If the control fails, a robot's upper arm must be caught at both ends of its 210° swing. A lug on the arm, 20° wide, runs round inside the shoulder barrel; you design the fixed part that it is stopped against. 300 a year.

Heights are from the front face of the flange on the reducer's case, angles from the middle of the cable path.
- Case: pilot Ø151, 22 high; sixteen M8 screws on Ø166, every 22.5° from 0°.
- Barrel bore Ø197. Turning output Ø130. The lug reaches down to height 34.
- Two polyurethane buffers, each 46° long and 28 high, top at 60. Each slides on a 6 mm shoulder screw, 30 long with M5 thread, head at 60, at radius 82.75, ±33.75°.
- Each buffer pushes along the circle with an estimated 27 kN.
- A 13 mm cable bundle comes in through the barrel's wall at 0°, its middle at height 49, and turns up at radius 77.
- A cable bracket needs two M4 threads at height 60, at (72.5, 17) and (81.5, 17).

Swing and lug take 230° of the circle, so 130° is left. Two buffers use 92°. I give the block 34° between them, which leaves 2° of overrun at each end.

The part is a full ring, turned from 7075-T6 tube and then milled. It is centred on the case's pilot and held by all sixteen case screws. The ring is 10 mm thick. Over ±61° it rises to a deck 32 mm high that carries the buffers, with counterbores for five longer screws. Outside it clears the barrel by 2 mm; inside, the deck clears the output by 4 mm.

Two horns, from 8 to 17° each side, take the push. The cables pass between them, about 21 mm apart. The gap is filled to height 40, so 20 mm of horn stands free. There 27 × 20/28 = 19 kN acts at a 10 mm lever on a section of 27.5 × 13 mm: about 250 MPa. 7075-T6 yields near 500; 6061-T6, near 275, would leave almost nothing.

The part in build123d (millimetres):

```python
"""J2 stop block. The front face of the case's flange is at Z = 54, so add 54 to the brief's heights; 0° is +X."""

import math
from dataclasses import dataclass
from build123d import *

CUT = Mode.SUBTRACT


def polar(radius, angle, centre=(0, 0)):
    return centre[0] + radius * math.cos(math.radians(angle)), centre[1] + radius * math.sin(math.radians(angle))


def ring(pcd, count, start=0, centre=(0, 0)):
    return [polar(pcd / 2, start + 360 * k / count, centre) for k in range(count)]


def point(axis, level, spot=(0, 0)):
    """A spot is (y, z) across X, (x, z) across Y and (x, y) across Z; its level is measured along that axis."""
    return Vector({"X": (level, *spot), "Y": (spot[0], level, spot[1]), "Z": (*spot, level)}[axis[-1]])


def frame(origin, z, x):
    return Location(Plane(origin, x_dir=x, z_dir=z))


def where(place, spot):
    return (place * Pos(spot)).position


def heading(place, way):
    return where(place, way) - place.position


J2_AT = (-185, 520)  # shoulder axis: x, z
UPPER_ARM = 618
LEAN = 31
J2_BACK, J2_FORWARD, J3_DOWN, J3_UP = 75, 135, 76.5, 78
J3_AT = (0, UPPER_ARM)
FLOOR = Rot(0, 0, 90)
PIVOT = FLOOR * Pos(point("Y", 0, J2_AT))
ARM = PIVOT * Rot(0, LEAN, 0)
ELBOW = Pos(where(ARM, (0, 0, UPPER_ARM))) * FLOOR
ALONG_Y = frame((0, 0, 0), (0, 1, 0), (1, 0, 0))
J2 = PIVOT * ALONG_Y
J3 = ELBOW * ALONG_Y
STOCK = 3
LEAD_IN = 0.5
PITCH = {3: 0.5, 4: 0.7, 5: 0.8, 6: 1, 8: 1.25, 10: 1.5, 12: 1.75}  # ISO 261
CLEARANCE = {3: 3.4, 4: 4.5, 5: 5.5, 6: 6.6, 8: 9, 10: 11, 12: 13.5}  # ISO 273
COUNTERBORE = {3: 6, 4: 8, 5: 10, 8: 15}  # DIN 974
SHOULDER_SCREW = (6, 30, 9.5)
DRILL_POINT = 140
SHEET = 3


@dataclass(frozen=True)
class Cycloidal:
    name: str
    grams: tuple  # case, output, input gear
    back: int  # levels along the joint's axis
    seat: int
    flange: int
    front: int
    face: int
    outside: int  # diameters
    pilot: int
    output: int
    recess: int
    input: int
    face_ring: int  # O-ring inside the output's bolt circle
    ratio: float


RV2 = Cycloidal("cycloidal reducer RV-60N size, 121 to 1, 600 N m, with input gear, angular contact bearings 2000 N m", (3700, 4900, 300), 14, 32, 54, 76, 84, 180, 151, 130, 56, 35, 62, 121)
RV3 = Cycloidal("cycloidal reducer RV-25N size, 107.66 to 1, 245 N m, with input gear, angular contact bearings 784 N m", (1600, 2200, 200), 26, 40, 60, 80, 88, 133, 113, 94, 40, 30, 44, 107.66)
SHOULDER_ROOM = 197
LINER_WALL = 2
V_RING = (6.5, 8)  # type L, on the liners: height, fitted width
ZERO_ANGLE, ZERO_PAD = -15, (16, 5)  # pads for the notches of J2 and J3: width, height over the hub
SHOULDER_HUB, SHOULDER_HUB_END, ELBOW_HUB, ELBOW_HUB_END = 214, 221, 184, 200
SHOULDER_NECK = 122
ELBOW_NECK = 96
HUB_WALL, HUB_LIP = 10, 7  # the lip round the open end carries the cap
WEB_MARGIN = 31  # degrees from the harness to the web at each end of the travel, which leaves it free with a buffer crushed
HUB_PAD_INSET = 6
HUB_BRACKET_HALF = 10
HUB_BRACKET_SCREWS = [(-4.5, 17), (4.5, 17)]
ELBOW_ROOM = 165


@dataclass(frozen=True)
class ArmEnd:
    """J2 or J3: a hub of the upper arm, and the barrel that it turns on. A lug on the hub's neck swings between the two buffers of a block, whose ring sits on the reducer's case."""

    name: str
    unit: Cycloidal
    centre: tuple  # in the upper arm
    hub: int
    end: int
    neck: int
    room: int  # bore of the barrel
    swing: tuple  # of the arm on the barrel, each way from zero
    block: float  # direction of the stop block from the axis
    screws: int  # case screws that pass through its deck; the others hold its ring
    gap: int  # half the angle between its two horns, where the harness passes
    skew: int  # angle of the harness from the middle of the gap
    deck: int  # levels: of the deck, on which the buffers lie
    saddle: int  # between the horns

    @property
    def liner(self):
        return self.hub - 2 * HUB_WALL - 2 * STOP_GAP

    @property
    def liner_seat(self):
        return self.room + STOCK

    @property
    def rebate(self):
        return self.liner + 2 * V_RING[0] + 2

    @property
    def radii(self):
        return max(self.neck, self.unit.output) / 2 + 2 * STOP_GAP, self.room / 2 - STOP_GAP

    @property
    def post(self):
        """Half the angle over both horns."""
        return (self.screws - 3) * CASE_PITCH / 2 - 5.5

    @property
    def foot(self):
        """Half the angle of the deck."""
        return (self.screws + 1) * CASE_PITCH / 2 - 6.5

    @property
    def peg(self):
        """Radius and angle of a buffer's screw, midway between two case screws."""
        return sum(self.radii) / 2, (self.screws - 2) * CASE_PITCH / 2

    @property
    def opening(self):
        return self.hub - 2 * HUB_WALL - 2 * HUB_LIP

    @property
    def cap(self):
        return self.hub - 2 * HUB_PAD_INSET - 2

    @property
    def tip(self):
        """Radius of lug and web inside the liner."""
        return self.liner / 2 - LINER_WALL - STOP_GAP

    @property
    def riser(self):
        """Radius at which the harness enters the hub."""
        return self.tip - HUB_BRACKET_HALF - 2 * STOP_GAP

    @property
    def sweep(self):
        """Ends of the curved slot in the hub through which it passes."""
        return self.block - self.skew - self.swing[1] - WEB_MARGIN, self.block - self.skew + self.swing[0] + WEB_MARGIN

    @property
    def lug(self):
        first, last = self.block + self.post + BUFFER_ANGLE, self.block + 360 - self.post - BUFFER_ANGLE
        return first + OVERRUN + self.swing[0], last - OVERRUN - self.swing[1]

    def notch(self, centre=(0, 0)):
        return polar(self.hub / 2 + ZERO_PAD[1], ZERO_ANGLE, centre)


CASE_PITCH, BUFFER_ANGLE, OVERRUN, HORN_TOP, STOP_GAP = 22.5, 46, 2, 114, 2
STOP_RING = 10
J2_END = ArmEnd("J2", RV2, (0, 0), SHOULDER_HUB, SHOULDER_HUB_END, SHOULDER_NECK, SHOULDER_ROOM, (J2_BACK, J2_FORWARD), -3 * CASE_PITCH, 5, 8, 0, 86, 94)
J3_END = ArmEnd("J3", RV3, J3_AT, ELBOW_HUB, ELBOW_HUB_END, ELBOW_NECK, ELBOW_ROOM, (J3_DOWN, J3_UP), 3 * CASE_PITCH, 6, 17, 7, 88, 90)
ARM_ENDS = J2_END, J3_END
STOP_PLACES = {end: place * Rot(0, 0, -end.block) for end, place in zip(ARM_ENDS, (J2, J3))}
HUB_BRACKETS = {end: place * Rot(0, 0, end.skew) * Pos(end.riser, 0, HORN_TOP) for end, place in STOP_PLACES.items()}


@dataclass
class Screws:
    """A pattern of screws. The threads start at a level of the frame's axis; its sign says on which side the heads are, a grip away."""

    name: str
    d: int
    length: float
    grip: float
    place: Location
    axis: str
    level: float
    spots: list
    kind: str = "ISO4762"

    @property
    def pitch(self):
        return 1 if self.kind in ("DIN908", "pipe") else PITCH[self.d]

    @property
    def thread(self):
        return math.ceil(self.length - self.grip + 1.5 * self.pitch)

    @property
    def drilled(self):
        return self.thread + 2 * self.pitch

    @property
    def counterbore(self):
        return COUNTERBORE[self.d]

    @property
    def out(self):
        return heading(self.place, point(self.axis, 1 if self.axis[0] == "+" else -1))

    @property
    def names(self):
        return [f"{self.name}-{k + 1}" for k in range(len(self.spots))]

    def mouths(self, piece=FLOOR):
        return [piece.inverse() * Location(Plane(where(self.place, point(self.axis, self.level, s)), z_dir=self.out)) for s in self.spots]


def case_screws(end, d, pcd, short, long):
    """The screws that hold a reducer's case and its stop block: short ones through the block's ring, long ones through its deck."""
    unit = end.unit
    spots, pattern = ring(pcd, round(360 / CASE_PITCH), (1 - end.screws) * CASE_PITCH / 2), (STOP_PLACES[end], "+Z", unit.seat)
    return (Screws(f"{end.name} case screw", d, short, unit.flange + STOP_RING - unit.seat, *pattern, spots[end.screws:]),
            Screws(f"{end.name} stop screw", d, long, unit.front + STOP_GAP - unit.seat, *pattern, spots[:end.screws]))


J2_CASE_SCREWS, J2_STOP_SCREWS = case_screws(J2_END, 8, 166, 45, 60)
J2_BUFFER_SCREWS, J3_BUFFER_SCREWS = (Screws(f"{end.name} buffer screw", 5, sum(SHOULDER_SCREW[1:]), SHOULDER_SCREW[1], place, "+Z", HORN_TOP - SHOULDER_SCREW[1], [polar(end.peg[0], side * end.peg[1]) for side in (-1, 1)], "ISO7379")
                                      for end, place in STOP_PLACES.items())
J2_BRACKET_SCREWS, J3_BRACKET_SCREWS = (Screws(f"{end.name} bracket screw", 4, 10, SHEET, place, "+Z", 0, HUB_BRACKET_SCREWS) for end, place in HUB_BRACKETS.items())
PLANES = {"X": Plane.YZ, "Y": Plane.XZ, "Z": Plane.XY}


def outline(points):
    """A polygon; a third number rounds that corner, or chamfers it if negative."""
    with BuildSketch() as sketch:
        Polygon(*[p[:2] for p in points], align=None)
        for x, y, size in (p for p in points if len(p) > 2 and p[2]):
            corner = sketch.vertices().sort_by_distance((x, y, 0))[0]
            if size > 0:
                fillet(corner, size)
            else:
                chamfer(corner, -size)
    return sketch.sketch


def discs(d, *spots):
    with BuildSketch() as sketch:
        with Locations(*(spots or [(0, 0)])):
            Circle(d / 2)
    return sketch.sketch


def sector(inner, outer, start, end):
    with BuildSketch() as sketch:
        with BuildLine():
            for radius in (inner, outer):
                CenterArc((0, 0), radius, start, end - start)
            for angle in (start, end):
                Line(polar(inner, angle), polar(outer, angle))
        make_face()
    return sketch.sketch


def laid(sketch, axis, level):
    return Pos(point(axis, level)) * PLANES[axis].location * sketch


def prism(sketch, axis, start, end, mode=Mode.ADD):
    extrude(laid(sketch, axis, start), amount=abs(end - start), dir=point(axis, math.copysign(1, end - start)), mode=mode)


def turned(section, axis="Z", centre=(0, 0), mode=Mode.ADD):
    """Revolves a section of (radius, level) about an axis."""
    origin, along = point(axis, 0, centre), point(axis, 1)
    radial = point(axis, 0, (0, -1) if axis == "X" else (1, 0))
    revolve(Plane(origin, x_dir=radial, z_dir=radial.cross(along)) * outline(section), Axis(origin, along), mode=mode)


def holes(section, places):
    with BuildPart() as tool:
        turned(section)
    add([place * tool.part for place in places], mode=CUT)


def drill_point(d):
    return d / 2 / math.tan(math.radians(DRILL_POINT / 2))


def tapped(screws, piece=FLOOR, through=None):
    """The threads for a pattern of screws, in a piece that lies at that place: blind, or through a wall of that thickness."""
    r, core = screws.d / 2, (screws.d - screws.pitch) / 2
    floor = [(r, -through), (0, -through)] if through else [(r, -screws.thread), (core, -screws.thread), (core, -screws.drilled), (0, -screws.drilled - drill_point(2 * core))]
    holes([(0, 0), (r, 0), *floor], screws.mouths(piece))


def cleared(screws, piece=FLOOR, counterbore=None):
    """Their clearance holes, with a counterbore (diameter, height) above the grip."""
    r = CLEARANCE[screws.d] / 2
    top = [(counterbore[0] / 2, screws.grip), (counterbore[0] / 2, screws.grip + counterbore[1]), (0, screws.grip + counterbore[1])] if counterbore else [(0, screws.grip)]
    holes([(0, 0), (r, 0), (r, screws.grip), *top], screws.mouths(piece))


def stop_section(joint):
    unit, (inner, outer) = joint.unit, joint.radii
    return [(unit.pilot / 2, unit.flange, -LEAD_IN), (outer, unit.flange, -LEAD_IN), (outer, HORN_TOP), (inner, HORN_TOP), (inner, unit.front + 1), (unit.pilot / 2, unit.front + 1)]


joint = J2_END
ring_screws = J2_CASE_SCREWS
deck_screws = J2_STOP_SCREWS
buffer_screws = J2_BUFFER_SCREWS
bracket_screws = J2_BRACKET_SCREWS

place, across = STOP_PLACES[joint], (joint.neck / 2, joint.room / 2)
with BuildPart() as block:
    turned(stop_section(joint))
    prism(sector(*across, joint.foot, 360 - joint.foot), "Z", joint.unit.flange + STOP_RING, HORN_TOP, CUT)
    prism(sector(*across, joint.post, 360 - joint.post), "Z", joint.deck, HORN_TOP, CUT)
    prism(sector(*across, -joint.gap, joint.gap), "Z", joint.saddle, HORN_TOP, CUT)
    cleared(ring_screws, place)
    cleared(deck_screws, place, (deck_screws.counterbore, HORN_TOP))
    prism(discs(SHOULDER_SCREW[0], *buffer_screws.spots), "Z", buffer_screws.level, joint.deck, CUT)
    tapped(buffer_screws, place)
    tapped(bracket_screws, place)

result = block.part
```
